Our propeller blades must swing on their hub with a steady, light friction, yet the M8 screw through each pivot has to be fully tight, about 10 kN. I need the part that lets both be true.

From the hub's flat bar upward, the stack is a 1 mm plastic washer, the nylon blade root (13 mm thick, bored 12.2 mm), another 1 mm washer, a disc spring and a flat cover plate. The spring has a 12.2 mm bore, is 1.6 mm high when free, and gives the 500 N we want at 1.1 mm. The blade pulls sideways with about 6.2 kN at full speed. Rain and pesticide get in. It's 960 pieces a year.

The screw's force has to go past the blade, not through it. A bush between bar and plate carries it, and its length then decides how far the spring is pressed: 1 + 13 + 1 + 1.1 = 16.1 mm. At that length the spring gives its 500 N whatever the screw's torque.

The outside is 12 mm, which leaves 0.2 mm of play in the blade's bore, and the blade bears on it at 6,200 / (12 × 13) = 40 MPa. The bore is 8.2 mm, close round the M8 screw.

The ring's section is 60 mm², so 10 kN presses it at 166 MPa. Steel takes that and gives the nylon a hard surface to turn on. I choose 303 stainless because it resists the wet and turns cleanly from bar. Tumbling removes the burrs, which would otherwise change the length or score the blade.

The part in CadQuery (millimetres):

```python
"""Pivot bush."""

import cadquery as cq

BLADE_ROOT_T = 13
WASHER_T = 1
PIVOT_D = 12
PIVOT_BORE = 8.2
SPRING_FITTED = 1.1

PIVOT_LENGTH = BLADE_ROOT_T + 2 * WASHER_T + SPRING_FITTED

result = (
    cq.Workplane("XY")
    .circle(PIVOT_D / 2)
    .circle(PIVOT_BORE / 2)
    .extrude(PIVOT_LENGTH)
)
```
